- Bottom plate of a tube rack that is lowered by hand into a glass chamber and stands on its floor.
- Datum: centre of the chamber floor; x along, y across, z up.
- Chamber inside: 240 × 76 mm, square corners.
- A drain fitting stands 10 mm proud of the wall at x = +120. It is 17 wide, centred on y = 0, from z = 4 to 26. The rack passes it on the way down.
- Three upright posts, 10 mm in diameter, stand on the plate at (-97.5, -8), (0, 8) and (97.5, -8). Each is tapped M4, 10 deep, in its lower end.
- Nothing metal may touch the glass.
- The rack is lifted by its posts. With 24 full tubes it weighs about 6 N, or 8 N with 16 mm ones.
- Wetted by water, methanol, acetonitrile and ethanol.
- 500 a year.

A flat plate with a cut-out and three holes is quickest routed from sheet at this volume. PP stands the solvents and is kind to the glass.

At 238 × 74 mm the plate has 1 mm of room on each side. That is tight for a blind drop between glass walls, so a 2 mm chamfer round the underside leads it in. A notch 24 mm wide and 11 mm deep passes the drain fitting, with 2 mm to spare at its end when the rack is central.

The posts are held by M4 countersunk screws from below. The countersinks are 9.6 mm wide for 9 mm heads, which sink 0.3 mm and stay off the glass. The 4 mm thickness leaves 1.45 mm of plain hole above each countersink; the 8 N load is small beside that.

The model, in OpenSCAD:

```openscad
// Rack base.

$fn = 96;

PORT_COUNT = 12;
PITCH = 19.5;
PLATE_L = 238;
PLATE_W = 74;
PLATE_R = 3;
BASE_T = 4;
BASE_LEAD = 2;  // leads the rack into the chamber
// passes the drain fitting and keys the rack
NOTCH_W = 24;
NOTCH_DEPTH = 11;
NOTCH_R = 6;
POST_Y = 8;
SCREW_HEAD = 9;
SCREW_SUNK = 0.3;
SCREW_HOLE = 4.5;
POST_X = (PORT_COUNT / 2 - 1) * PITCH;  // between the last two tubes
POSTS = [[-POST_X, -POST_Y], [0, POST_Y], [POST_X, -POST_Y]];

eps = 0.01;

// Hull of the children, set at the corner centres of a rounded rectangle.
module rounded_hull(l, w, r) {
    hull()
        for (x = [-1, 1], y = [-1, 1])
            translate([x * (l / 2 - r), y * (w / 2 - r), 0])
                children();
}

// Plate with its bottom edge chamfered.
module plate() {
    rounded_hull(PLATE_L, PLATE_W, PLATE_R) {
        cylinder(h = BASE_LEAD, r1 = PLATE_R - BASE_LEAD, r2 = PLATE_R);
        translate([0, 0, BASE_LEAD])
            cylinder(h = BASE_T - BASE_LEAD, r = PLATE_R);
    }
}

// Notch cutter, flared at the bottom for the chamfer.
module notch() {
    translate([PLATE_L / 2, 0, -eps]) {
        rounded_hull(2 * NOTCH_DEPTH, NOTCH_W, NOTCH_R)
            cylinder(h = BASE_T + 2 * eps, r = NOTCH_R);
        rounded_hull(2 * NOTCH_DEPTH, NOTCH_W, NOTCH_R)
            cylinder(h = BASE_LEAD + eps, r1 = NOTCH_R + BASE_LEAD + eps, r2 = NOTCH_R);
    }
}

// Screw hole, countersunk 90 degrees from below.
module screw_hole() {
    hole_r = SCREW_HOLE / 2;
    sink_r = SCREW_HEAD / 2 + SCREW_SUNK;
    translate([0, 0, -eps]) {
        cylinder(h = BASE_T + 2 * eps, r = hole_r);
        cylinder(h = sink_r - hole_r + eps, r1 = sink_r + eps, r2 = hole_r);
    }
}

difference() {
    plate();
    notch();
    for (p = POSTS)
        translate(p)
            screw_hole();
}
```
